For cleaning, users lift a heated plastic tray off a laboratory shaker after undoing four of these screws by hand, so 4,000 a year are needed. Each passes through a 4.5 mm hole in the tray's 2.5 mm deck into a post whose end lies 3 mm below the deck's upper face and has an M4 thread 8 mm deep. The plate's nest comes within 8 mm of the screw's axis and the shut lid within 9 mm of the deck; together the four hold the tray against 13 N that turns sideways 23 times a second and 20 N of upward pull, and they are wiped with 70% ethanol.

Fingers alone must tighten and free this screw, so the head is a knurled cylinder, 8.5 mm across and 7 mm high. That leaves 2 mm under the shut lid and more than 3 mm to the nest.

About 250 N mm from the fingers clamps with 250 / (0.2 x 4) = 310 N. Four screws with friction of 0.2 then resist some 250 N sideways, against 13 N. The head presses on about 33 mm² of deck, so the plastic sees 310 / 33 = 9 MPa and needs no washer.

The M4 shank is 8 mm long. It crosses 3 mm to the post and enters its thread by 5 mm, with 3 mm to spare at the bottom, so the head always seats first. The last 1.5 mm under the head is plain. A chamfered end helps it find the thread.

I turn it from stainless 303, which cuts cleanly and doesn't rust when wiped, and have it blackened.

The model, in OpenSCAD:

```openscad
// Knurled screw.

$fn = 96;

KNOB_D = 8.5;
KNOB_H = 7;
KNOB_SHANK = 8;

// [diameter, z]
knob_outline = [
    [0, -KNOB_SHANK],
    [3, -KNOB_SHANK],
    [4, 0.5 - KNOB_SHANK],
    [4, 0],
    [KNOB_D - 0.6, 0],
    [KNOB_D, 0.3],
    [KNOB_D, KNOB_H - 0.6],
    [KNOB_D - 1.2, KNOB_H],
    [0, KNOB_H]
];

rotate_extrude()
    polygon([for (p = knob_outline) [p[0] / 2, p[1]]]);
```
